A square lattice mast for a concrete placing boom needs diagonals in its lowest bay. On each of the four faces, two of them cross in a window between the corner angles. Heights are from the floor: the window runs from the foot plates at 12 mm to the first horizontal tie at 680 mm. The vertical edges of the corner angles are 650 mm apart and 6 mm thick, and the diagonals must end on the middle of those edges. The boom's drive twists the mast, which puts up to 7.6 kN of push or pull in each diagonal. It stands outdoors among wet concrete. We need 480 a year, all the same.

Two equal diagonals have to cross in one plane without notching each other. An angle does this: the 60 mm legs lie back to back where they cross, and the 40 mm legs stand out on opposite sides. With 2.5 mm walls the two backs make 5 mm, within the 6 mm edge that they meet.

A slope of 40° makes the piece 650 / cos 40° = 849 mm long. Its ends then reach from 38 to 662 mm above the floor, which leaves 26 mm below and 18 mm above for the welding torch.

The section has 244 mm², so 7.6 kN gives 31 MPa on average. But only the 60 mm leg meets the corner angle's edge, and the 40 mm leg ends free. The force therefore acts about 11 mm and 8 mm off the section's centroid, and the bending brings the free edge of the 60 mm leg to about 61 MPa. S355 yields at 355 MPa. Welding the pair where they cross halves the length that could buckle.

It is sawn from S355 angle. Both ends have the same 40° mitre, so the saw stays at one setting and one piece serves both directions. There are no holes.

The model, in build123d:

```python
"""Short brace."""

import math
from typing import NamedTuple
from build123d import *

Z = Vector(0, 0, 1)
ON_BASE = (Align.CENTER, Align.CENTER, Align.MIN)


def cos(degrees):
    return math.cos(math.radians(degrees))


def tan(degrees):
    return math.tan(math.radians(degrees))


class Section(NamedTuple):
    """A stock section, w along X and h along Y. Boxes have corners of two walls; angles and channels have their back on the axis.
    Angles and channels are cold-formed, and drawn without their bend radii"""

    kind: str
    w: float
    h: float = 0
    wall: float = 0


class Bar(NamedTuple):
    """A sawn length along Z from 0. start and end: mitre and bevel."""

    section: Section
    length: float
    holes: tuple = ()
    start: tuple = (0, 0)
    end: tuple = (0, 0)
    place: Location = None


MAST = 950
CHORD = Section("angle", 150, 150, 6)
OPENING = MAST - 2 * CHORD.w
BRACE = Section("angle", 60, 40, 2.5)
SHORT_SLOPE = 40


def brace(slope):
    return Bar(BRACE, OPENING / cos(slope), (), (slope, 0), (slope, 0))


SHORT_BRACE = brace(SHORT_SLOPE)


def drill(holes):
    """Cuts the holes in the part being built. A blind thread has four pitches of core hole under it."""
    for d, depth in {(h.d, h.depth) for h in holes}:
        with Locations(*(Plane(h.at, z_dir=h.along) for h in holes if (h.d, h.depth) == (d, depth))):
            Cylinder(d / 2, depth, align=ON_BASE, mode=Mode.SUBTRACT)
    for h in holes:
        if h.blind:
            with Locations(Plane(h.at, z_dir=h.along)):
                Cylinder((h.d - h.pitch) / 2, h.depth + 4 * h.pitch, align=ON_BASE, mode=Mode.SUBTRACT)


def outline(*points):
    Polygon(*points, align=None)


def profile_of(section):
    kind, w, h, wall = section
    with BuildSketch() as s:
        if kind == "box":
            RectangleRounded(w, h, 2 * wall)
            RectangleRounded(w - 2 * wall, h - 2 * wall, wall, mode=Mode.SUBTRACT)
        elif kind == "rect":
            Rectangle(w, h)
        elif kind == "angle":
            outline((0, 0), (w, 0), (w, wall), (wall, wall), (wall, h), (0, h))
        elif kind == "channel":
            outline((-w / 2, 0), (w / 2, 0), (w / 2, h), (w / 2 - wall, h), (w / 2 - wall, wall), (wall - w / 2, wall), (wall - w / 2, h), (-w / 2, h))
        else:
            Circle(w / 2)
            if wall:
                Circle(w / 2 - wall, mode=Mode.SUBTRACT)
    return s.sketch


bar = SHORT_BRACE

spare = 2 * max(bar.section.w, bar.section.h)
with BuildPart() as p:
    extrude(Pos(0, 0, -spare) * profile_of(bar.section), amount=bar.length + 2 * spare, dir=Z)
    for z, (mitre, bevel), keep in ((0, bar.start, Keep.TOP), (bar.length, bar.end, Keep.BOTTOM)):
        split(bisect_by=Plane((0, 0, z), z_dir=(-tan(mitre), -tan(bevel), 1)), keep=keep)
    drill(bar.holes)

result = p.part
```
